Each side of a 12 kg benchtop laboratory robot needs a piece that carries two bought feet and clamps a 2 mm floor tray up against a rib; 120 are needed a year. With x from the machine's centre line and y from the base's front, the feet (29 mm across, M5 studs 6 mm long) stand at x 130, y 26 and 239, where the tray has holes for the stud ends, and M4 screws rise into the rib at x 122, y 60, 122 and 184; the other side is a mirror image, and the room ends at a hatch at x 110, at the base's side at x 165 and at its front corner, cut along x - y = 127. One foot can take 60 N when the machine rests on its rear pair, and salt solution may drip on it.

The feet need threads, and the bar must not bend where it runs past the last rib screw. I take 5 mm S235, laser-cut, tapped and powder coated. Five millimetres give an M5 stud six turns in steel.

The rear foot stands 55 mm beyond the last screw. At that screw's hole, 60 N x 55 mm on a section of 34.5 x 5 mm gives 3,300 / 144 = 23 MPa, a tenth of the steel's yield.

The bar runs from x 112 to 151 and from y 12 to 248, so it clears the hatch by 2 mm and backs nearly all of each foot. Its front corner is cut parallel to the base's, just inside it. All holes go straight through and nothing is countersunk, so the same piece turned over serves the other side: one drawing and one laser program for both.

The model, in CadQuery:

```python
"""Foot bar."""

import cadquery as cq

CLEARANCE = {2: 2.4, 2.5: 2.9, 3: 3.4, 4: 4.5, 5: 5.5, 6: 6.6}
BASE_W = 330
BASE_CUT = 38
FOOT_STUD = 5
FOOT_X, FOOT_YS = 130, (26, 239)  # the rear pair stands at the base's very edge
BAR_T, BAR_X, BAR_Y = 5, (112, 151), (12, 248)
RIB_T = 8
RIB_X = 118
RIB_MID = RIB_X + RIB_T / 2
RIB_FOOT_YS = (60, 122, 184)

edge = BASE_W / 2 - BASE_CUT - 1  # its cut corner lies just inside the base's
bar = (
    cq.Workplane("XY")
    .polyline([
        (BAR_X[0], BAR_Y[0]),
        (edge + BAR_Y[0], BAR_Y[0]),
        (BAR_X[1], BAR_X[1] - edge),
        (BAR_X[1], BAR_Y[1]),
        (BAR_X[0], BAR_Y[1]),
    ])
    .close()
    .extrude(BAR_T)
    .edges("|Z")
    .fillet(2)
    .faces(">Z")
    .workplane(origin=(0, 0, BAR_T))
    .pushPoints([(FOOT_X, y) for y in FOOT_YS])
    .hole(FOOT_STUD)
    .pushPoints([(RIB_MID, y) for y in RIB_FOOT_YS])
    .hole(CLEARANCE[4])
)

result = bar
```
